A decorative 10 mm polyester rope runs down each leg of a museum figure and ends on top of the foot, in the piece described here. The foot is 30 mm thick at that place, with a 6.6 mm hole through it, and an M6 nut sits in the 18 mm deck below. One M6 × 55 socket-head screw should hold down both this piece and the foot. The rope comes in from above and carries hardly any load, but visitors must not see its cut end, and staff must be able to release it with a hexagon key. We need four a year.

The piece is a small cup. One 11 mm bore serves twice: the M6 head drops through it to the floor, and the 10 mm rope then follows and hides both the head and its own cut end.

The floor is 4 mm thick with a 6.6 mm hole. Floor, foot and deck add up to 52 mm, which suits the 55 mm screw. The screw's head reaches 10 mm up, so in a cup 30 mm high about 20 mm are left for the rope.

An M5 thread from the side, 21 mm above the foot, takes a set screw that pinches the rope clear of the screw's head. At 24 mm outside diameter the wall is 6.5 mm, or eight turns of thread.

Aluminium 6061 is ample for this load and can be anodised to match a dark foot. The cup is turned and bored from bar in one chucking; the side thread is made in a jig. The rims have a 1 mm chamfer.

CAD program (build123d, mm):

```python
"""Rope socket."""

from functools import cache
from build123d import *

CLEARANCE = {3: 3.4, 4: 4.5, 5: 5.5, 6: 6.6, 8: 9}
COUNTERBORE = {5: 9.5, 6: 11, 8: 14.5}
ROPE_SOCKET = (24, 30)
SOCKET_FLOOR = 4
LEFT = Vector(1, 0, 0)
BACK = Vector(0, 1, 0)
STAND, HANG = (Align.CENTER, Align.CENTER, Align.MIN), (Align.CENTER, Align.CENTER, Align.MAX)


def seat(origin, way, x=None):
    """The place at origin whose z axis points along way."""
    return Plane(origin, x_dir=x or (BACK if abs(way.X) > 0.9 else LEFT), z_dir=way).location


def lift(places, z):
    return [p * Pos(0, 0, z) for p in places]


ROPE_SOCKET_SCREW = seat((0, ROPE_SOCKET[0] / 2, ROPE_SOCKET[1] - 9), BACK)


def drilled(places, d, depth):
    with Locations(*places):
        Cylinder(d / 2, depth, align=HANG, mode=Mode.SUBTRACT)


def counterbored(joint, m, grip, through):
    """The way of a cap screw from its joint out through the piece."""
    drilled(lift(joint, through), CLEARANCE[m], through)
    drilled(lift(joint, through), COUNTERBORE[m], through - grip)


def stepped(z, *steps, mode=Mode.ADD):
    """Cylinders (diameter, length), one on the other from z upward."""
    for d, length in steps:
        with Locations((0, 0, z)):
            Cylinder(d / 2, length, align=STAND, mode=mode)
        z += length


def ends(builder):
    """The edges of the lowest and the highest face."""
    levels = builder.edges().group_by(Axis.Z)
    return levels[0] + levels[-1]


@cache
def make_rope_socket():
    with BuildPart() as socket:
        stepped(0, ROPE_SOCKET)
        chamfer(ends(socket), 1)
        counterbored([Pos()], 6, SOCKET_FLOOR, ROPE_SOCKET[1])
        drilled([ROPE_SOCKET_SCREW], 5, ROPE_SOCKET[0] / 2)  # M5
    return socket.part


result = make_rope_socket()
```
